Each steered wheel of our 1:10 truck needs a short axle, driven through a universal joint that sits on the kingpin. All distances run outward from the joint's centre.

The joint's middle is an 8 mm cube. A 2 mm steel pin, 16 mm long and fixed in the cube, is the hinge to this axle. The driving shaft's fork, 17 mm across, holds the cube on a 4 mm pin at right angles to that one. Its ears are 7 mm wide, reach 3.5 mm outward past the centre and have 2 mm chamfers at their corners; the two forks must clear each other. The joint bends to 22° and must turn inside a 19 mm bore that ends at 12.5 mm. Two bearings, 10 x 15 x 4, lie at 12.5 to 16.5 and 22 to 26 mm. The wheel's hub, with a hexagonal bore 8.6 across flats, fills 26 to 33.5 mm. An M4 screw from outside clamps the wheel and reaches in to 24.5 mm.

A wedged wheel puts 2.4 N m through the axle. The tyre presses at 30 mm with 7.4 N at rest and about 37 N on bumps. Expect grit and damp. Yearly need: 120.

Torque at the joint decides the material. The ears' middles are 12.7 mm apart, so 2.4 N m puts 189 N on each. Bent over 7.5 mm, an ear 7 mm wide and about 4 mm thick sees some 45 MPa. Nylon at about 48 would have almost nothing left; aluminium 6061-T6 yields above 240.

The axle is turned from bar and the fork milled into its 17 mm head, which leaves 1 mm all round in the bore. The slot is 8.4 mm wide for the 8 mm cube, with 1 mm radii at its roots. The ears are bored 2.1 mm so that they turn on the pin.

A 10 mm journal carries both bearings, and an 11 mm collar stops the inner one. The end is a hexagon 8.5 mm across flats. It finishes at 33.2 mm, 0.3 short of the hub's face, so that the screw clamps the wheel and not the shaft. The M4 thread is 10.5 mm deep. Black anodising protects it.

CAD program (CadQuery, mm):

```python
"""Stub axle."""

import math
import cadquery as cq

HEX_LONG = 7.5
HUB_END = 108
JOURNAL = 10
SHOULDER = 11
DRIVE_HEX = 8.5
WHEEL_TAP = (4, 0.7, 10.5, 12.5)  # in a half shaft's ends: thread, pitch, tapped and drilled depth
END_CHAMFER, TAP_SINK = 0.8, 0.3
YOKE_D = 17
YOKE_GAP = 8.4
THROAT = 7.5
YOKE_SEAT = 12.5
SMALL_PIN = 2
FORK_EAR, FORK_CHAMFER, FORK_ROOT, FORK_BODY = 7, 2, 1, 9  # the milled forks of the steered wheels
KINGPIN_Y = 82
SIDES = (1, -1)

STUB_END = (HUB_END - KINGPIN_Y, HUB_END + HEX_LONG - 0.3 - KINGPIN_Y, WHEEL_TAP)


def hexagon_end(shaft, shoulder, face, tap):
    """Mills the driving hexagon on a shaft's end, and taps it for the end screw."""
    d, pitch, tapped, drilled = tap
    waste = (
        cq.Workplane("XY", origin=(0, 0, shoulder))
        .circle(SHOULDER / 2)
        .polygon(6, DRIVE_HEX / math.cos(math.pi / 6))
        .extrude(face - shoulder)
    )
    return (
        shaft.cut(waste)
        .copyWorkplane(cq.Workplane("XY", origin=(0, 0, face)))
        .cskHole(d, d + 2 * TAP_SINK, 90, depth=tapped)
        .copyWorkplane(cq.Workplane("XY", origin=(0, 0, face)))
        .hole(d - pitch, depth=drilled)
    )


def forked_profile(face):
    """Radius and height along a forked shaft, from its hexagon end to the fork's body."""
    r = JOURNAL / 2
    return [(r - END_CHAMFER, face), (r, face - END_CHAMFER), (r, YOKE_SEAT), (SHOULDER / 2, YOKE_SEAT),
            (SHOULDER / 2, FORK_BODY + (YOKE_D - SHOULDER) / 2), (YOKE_D / 2, FORK_BODY)]


end, tip, ear = STUB_END, -FORK_EAR / 2, FORK_EAR / 2
shaft = (
    cq.Workplane("XZ")
    .polyline([(0, end[1]), *forked_profile(end[1]), (YOKE_D / 2, tip), (0, tip)])
    .close()
    .revolve(360, (0, 0, 0), (0, 1, 0))
)

cut_height = THROAT - 2 * tip
cut_middle = (THROAT + 2 * tip) / 2
gap = (
    cq.Workplane("XY")
    .box(YOKE_GAP, 2 * YOKE_D, cut_height)
    .edges("|Y")
    .fillet(FORK_ROOT)
    .translate((0, 0, cut_middle))
)
shaft = shaft.cut(gap)

for side in SIDES:
    flat = (
        cq.Workplane("XY")
        .box(2 * YOKE_D, YOKE_D - ear, cut_height)
        .edges("|X")
        .fillet(FORK_ROOT)
        .translate((0, side * (YOKE_D + ear) / 2, cut_middle))
    )
    corner = (
        cq.Workplane("YZ")
        .polyline([(side * (ear - FORK_CHAMFER), tip), (side * ear, tip), (side * ear, tip + FORK_CHAMFER)])
        .close()
        .extrude(YOKE_D, both=True)
    )
    shaft = shaft.cut(flat).cut(corner)

shaft = shaft.cut(cq.Workplane("YZ").circle((SMALL_PIN + 0.1) / 2).extrude(YOKE_D, both=True))

result = hexagon_end(shaft, *end)
```
